- Ties the left and right posts of a cabinet frame together and keeps the frame from racking sideways.
- Three places in each frame: between the front posts 460 mm above the floor, and at the top, front and rear. 180 a year.
- Posts: 25 mm square tubes with their inner faces 406 mm apart. The rail meets these faces squarely.
- Room: panels lie against the posts, so the rail must stay within their 25 mm depth.
- Load: the 190 kg cabinet, with wheels up to 210 mm from its middle, tips when pushed sideways at the top, 1.95 m up, with 190 x 9.81 x 0.21 / 1.95 = 200 N. Half reaches each end frame. With 1.47 m of post below, the rail's end bends with 100 x 1.47 / 2 = 74 N m.
- The surroundings are damp, and must stay free of rust.

The load is bending at the rail's ends, so the joint to the post matters as much as the rail. A 25 mm square tube meets the post over its full width, can be welded all round and stays flush with the panel faces. With a 2.5 mm wall its section modulus is about 1,500 mm³: 74 N m makes 49 MPa, and 304 stainless yields at about 205.

The rail is sawn square to 406 mm, the distance between the posts. One length serves all three places.

The posts' walls close both ends. Air trapped in the tube would expand with the heat and blow through the last of the weld, so a 3 mm vent is drilled through one wall. It sits at mid-length, where the bending from a sideways push passes through zero.

CAD program (build123d, mm):

```python
"""Cross rail, drawn upright: in the cabinet z runs from the left post to the right one, and the vent's side, -y, faces down."""

from build123d import *

PX = (1, 0, 0)
PY = (0, 1, 0)
NY = (0, -1, 0)
DOWN = (Align.CENTER, Align.CENTER, Align.MAX)


def aim(point, way):
    """A place whose z axis points that way."""
    return Location(Plane(origin=point, x_dir=PY if abs(Vector(way).X) > 0.9 else PX, z_dir=way))


WIDTH = 480
SIDE_T = 12
INNER_X = WIDTH / 2 - SIDE_T
TUBE = 25
TUBE_WALL = 2.5
RIVET_NUT = (9, 12)
CROSS_LENGTH = 2 * (INNER_X - TUBE)


def drill(places, d, depth):
    """Holes that go in against each place's z axis."""
    with Locations(*places):
        Cylinder(d / 2, depth, align=DOWN, mode=Mode.SUBTRACT)


def square_tube(length, start=0, end=0):
    """The ends are mitred by these angles about x."""
    with BuildSketch(Plane.XY.offset(-TUBE)) as section:
        RectangleRounded(TUBE, TUBE, TUBE_WALL)
        Rectangle(TUBE - 2 * TUBE_WALL, TUBE - 2 * TUBE_WALL, mode=Mode.SUBTRACT)
    extrude(section.sketch, length + 2 * TUBE)
    split(bisect_by=Plane(Rot(start, 0, 0)), keep=Keep.TOP)
    split(bisect_by=Plane(Pos(0, 0, length) * Rot(end, 0, 0)), keep=Keep.BOTTOM)


def tube_holes(heights, way, d=RIVET_NUT[0], through=False):
    drill([aim(Vector(way) * TUBE / 2 + Vector(0, 0, z), way) for z in heights], d, TUBE if through else 2 * TUBE_WALL)


with BuildPart() as part:
    square_tube(CROSS_LENGTH)
    tube_holes([CROSS_LENGTH / 2], NY, 3)  # weld vent

result = part.part
```
